- Hidden inside each plastic arm of a tray-carrying robot, this part takes the tray's load from elbow to shoulder.
- Datum: where the level shoulder axis meets the upright arm axis; x outward, z up, mm.
- Shoulder socket: bore 22.25, mouth at x -50, bottom at x -193. Two M6 bolts enter it from behind at x -177 and -159; no nut can be reached.
- A 3 mm plate that holds the shoulder cap is welded on square, from x -50 to -47.
- Elbow: a steel block is welded on, its top face at z -306, with a pin turned to suit.
- Room: the arm's shell is 68 wide inside and is entered through a 60 hole at z -30.
- Load: 27 N m tipping forward; 50 if all the food stands over one arm.
- 400 a year.

The path has one corner, so one tube with one bend follows it without a joint at the most loaded place. The socket calls for 22 mm outside. I choose seamless precision tube, 22 x 3 mm in mild steel, because it must slide into a bore only 0.25 mm larger.

At 50 N m the upright leg sees 66 MPa, against a yield of 235. That margin also covers the tapped holes in the stub.

The bend radius is 44 mm, two diameters. The stub thus stays straight up to x -44, and the shoulder plate, which ends at -47, sits on round tube. At the shell's entry the tube is only about 2 mm off centre, so the shell slides on freely.

Both M6 threads are tapped through the two walls. The bolts then need no nuts, and draw the stub hard against its socket. Each end has a 0.5 mm chamfer outside. Plating follows welding.

CAD program (OpenSCAD, mm):

```openscad
// Arm core. About the corner of the shoulder; the stub points to -x.

$fn = 180;

LIGHT_WALL = 4;  // wall of the arm's plastic shell
SHOULDER_Z = 1178;
ARM_X = 229;
PALM_Z = 871;
// seamless precision tube, EN 10305-1: within 0.08 outside and 0.15 inside
CORE_D = 22;
CORE_WALL = 3;
CORE_BEND = 44;
STUB_END_X = 40;
ARM_BOLT_X = [52, 70];
ROD_D = 20;
ROD_Z = PALM_Z - LIGHT_WALL - ROD_D / 2;
BLOCK_H = 30;
LEAD_IN = 0.5;

stub_x = STUB_END_X - ARM_X;
foot_z = ROD_Z + BLOCK_H / 2 - SHOULDER_Z;
eps = 0.01;

// A straight length from its chamfered free end, reaching just into the bend.
module outer_leg(length) {
    r = CORE_D / 2;
    rotate_extrude()
        polygon([
            [0, 0], [r - LEAD_IN, 0], [r, LEAD_IN],
            [r, length + eps], [0, length + eps]
        ]);
}

module bore_leg(length) {
    translate([0, 0, -eps])
        cylinder(d = CORE_D - 2 * CORE_WALL, h = length + 2 * eps);
}

module bend(d) {
    translate([-CORE_BEND, 0, -CORE_BEND])
        rotate([90, 0, 0])
            rotate_extrude(angle = 90)
                translate([CORE_BEND, 0])
                    circle(d = d);
}

module at_stub() {
    translate([stub_x, 0, 0]) rotate([0, 90, 0]) children();
}

module at_foot() {
    translate([0, 0, foot_z]) children();
}

module core() {
    difference() {
        union() {
            at_stub() outer_leg(-stub_x - CORE_BEND);
            bend(CORE_D);
            at_foot() outer_leg(-foot_z - CORE_BEND);
        }
        union() {
            at_stub() bore_leg(-stub_x - CORE_BEND);
            bend(CORE_D - 2 * CORE_WALL);
            at_foot() bore_leg(-foot_z - CORE_BEND);
        }
        // M6 through both walls: the bolts draw the stub against its socket
        for (x = ARM_BOLT_X)
            translate([x - ARM_X, 0, 0])
                rotate([90, 0, 0])
                    cylinder(d = 6, h = CORE_D + 2, center = true);
    }
}

core();
```
